An optical fork reads the slots in a disc that turns with the sampler's carousel. Please design what holds the fork.

The disc has a 55 mm radius and its mid-plane is 21 mm above a flat aluminium plate. The fork's mounting face must be upright, 62 mm from the disc's axis and square to the radius. It is fixed by two M3 screws, one 4 mm above and one 4 mm below the disc's mid-plane, both 7 mm to one side of the radius. The screws come from the disc's side, and no loose nuts may be needed behind.

The plate offers two M4 threads, 74 mm from the axis and 6 mm either side of the radius. The plate ends 84 mm from the axis. There is no load beyond a tug on the fork's lead. The inside of the base is dry but not sealed. We build 150 a year.

A sheet angle does this with one bend: an upright face for the fork and a foot for the plate. It is laser-cut from 2 mm DC01 steel, bent to a 2 mm inside radius and zinc plated against damp air.

The foot turns away from the disc, because the plate's threads lie outside the disc's edge. A key then reaches both M4 screws from above. The foot is 19 mm long and ends 81 mm from the axis, inside the plate's edge.

The upright is 30 mm high, which leaves 5 mm above the centre of the upper fork screw. Its two 4.2 mm holes take self-clinching M3 nuts, so the fork goes on from the disc's side with nothing to hold behind.

A width of 24 mm covers both the foot screws and the offset fork screws. The 4.5 mm foot holes leave a little play to centre the fork on the slots.

CAD program (OpenSCAD, mm):

```openscad
// Fork bracket.
//
// The plate's top is z = 0. The fork's mounting face is x = 0, 62 mm from the disc's axis, and +x points away from the disc.

$fn = 96;
eps = 0.01;

function grid(xs, ys) = [for (x = xs, y = ys) [x, y]];
function both(value) = [-value, value];
function arc(centre, r, from, to, steps = 24) =
    [for (i = [0:steps]) let (a = from + (to - from) * i / steps) centre + r * [cos(a), sin(a)]];

CLEAR = [[3, 3.4], [4, 4.5], [5, 5.5], [6, 6.6]];
CLINCH = [[3, 4.2], [4, 5.4]];  // self-clinching nuts: hole
bend_t = 2;  // sheet thickness
bend_r = 2;  // inside bend radius
plate_z = 116;
pulley_w = 11;
pulley_z = 125.5;
home_t = 1;
home_z = pulley_z + pulley_w;
bracket_w = 24;
bracket_foot = 19;
bracket_h = 30;
bracket_holes = grid([12], both(6));
fork_holes = grid([-7], both(4));
bracket_beam = home_z + home_t / 2 - plate_z;

// Sheet bent up square, its heel on the origin.
module angle_section(foot, height) {
    centre = [bend_r + bend_t, bend_r + bend_t];
    polygon(concat(
        [[foot, 0], [foot, bend_t]],
        arc(centre, bend_r, 270, 180),
        [[bend_t, height], [0, height]],
        arc(centre, bend_r + bend_t, 180, 270)
    ));
}

module drill(d, depth) {
    translate([0, 0, -eps])
        cylinder(d = d, h = depth + 2 * eps);
}

bracket_nuts = [for (p = fork_holes) [-p[0], bracket_beam + p[1]]];  // y, z

module bracket() {
    difference() {
        rotate([90, 0, 0])
            linear_extrude(height = bracket_w, center = true)
                angle_section(bracket_foot, bracket_h);

        for (p = bracket_holes)
            translate([p[0], p[1], 0])
                drill(lookup(4, CLEAR), bend_t);

        for (p = bracket_nuts)
            translate([0, p[0], p[1]])
                rotate([0, 90, 0])
                    drill(lookup(3, CLINCH), bend_t);
    }
}

bracket();
```
